The cable chain of a router's gantry lies along the left side of the bed, near the floor, and needs something to lie on. Allow 10 kg for chain and cables, spread over the length.

Two steel arms stand out from the bed, 1180 mm apart and 60 mm wide. Measure from the front arm's centre and from the bed's side face. Each arm reaches 203 out and has two M6 threads, 36 apart, 70 out.

The chain is 80 mm wide and runs 145 out. It starts from a sheet box that stands on your part from 190 ahead of the front arm to 8 behind it, 116 mm wide and centred on the chain. The box is welded to your part. Ten cables come up from below into that box, about 125 ahead of the arm.

The chain must not slip off sideways, and the sag between the arms should stay under 5 mm. 300 a year.

A flat strip would do to lie on, but not to span 1180 between the arms. At 165 x 3.04 it would sag about 26 mm under 10 kg. Two lips, 18 high, raise the section's stiffness about twentyfold. The sag is then about 1.2 mm, or 2 mm with the tray's own weight. The lips also keep the chain from sliding off.

So the part is a shallow channel folded from 3.04 mm DC01, 1430 long. It starts 195 ahead of the front arm, to carry the whole box, and ends 55 behind the rear arm's centre. Between the lips, its 165 width leaves 36 beside the box towards the bed and 7 on the outside.

A window of 80 x 84 with rounded corners lets the cables up inside the box. A bare cut edge can chafe through the insulation of a cable that rests on it, so the edge is deburred and covered all round with push-on rubber edging for 3 mm sheet, about 300 long. The edging goes on from below, after the box is welded on and the tray is painted, and before the cables are drawn in. Four 8 mm holes take the M6 screws, with play to suit arms that are welded on.

The part in CadQuery (millimetres):

```python
"""Chain tray.

x counts from the front arm's centre towards the rear arm, y outward from the middle of the bed, whose side face is at y = 680,
and z up from the floor; the arms' top is at z = 150.
"""

import cadquery as cq

HEAVY_SHEET = 3.04
BEND_RADIUS = 3.5
CLEAR = {3: 3.4, 4: 4.5, 5: 5.5, 6: 6.6, 8: 9, 10: 11, 12: 13.5}
LEG_X = 1180
TRAY_X = (-195, 1235)
TRAY_Y = (728, 893)
TRAY_Z = 150
TRAY_LIP = 18
TRAY_ARMS = (0, LEG_X)
LOOM_RISE_X = -125
Y_CHAIN_Y = 825

TRAY_SCREWS = [(x + dx, TRAY_Y[0] + 22) for x in TRAY_ARMS for dx in (-18, 18)]

inner, outer = TRAY_Y
length, width = TRAY_X[1] - TRAY_X[0], outer - inner

trough = (
    cq.Workplane("XY", origin=(TRAY_X[0], inner + HEAVY_SHEET, TRAY_Z + HEAVY_SHEET))
    .box(length, width - 2 * HEAVY_SHEET, TRAY_LIP, centered=False)
    .edges("|X and <Z")
    .fillet(BEND_RADIUS)
)

window = (
    cq.Workplane("XY", origin=(LOOM_RISE_X + 10, Y_CHAIN_Y, TRAY_Z))
    .box(80, 84, HEAVY_SHEET, centered=(True, True, False))
    .edges("|Z")
    .fillet(15)
)

tray = (
    cq.Workplane("XY", origin=(TRAY_X[0], inner, TRAY_Z))
    .box(length, width, TRAY_LIP, centered=False)
    .edges("|X and <Z")
    .fillet(BEND_RADIUS + HEAVY_SHEET)
    .cut(trough)
    .copyWorkplane(cq.Workplane("XY", origin=(0, 0, TRAY_Z + HEAVY_SHEET)))
    .pushPoints(TRAY_SCREWS)
    .hole(CLEAR[8] - 1, HEAVY_SHEET)
    .cut(window)  # deburred, and covered with rubber edging after painting
)

result = tray
```
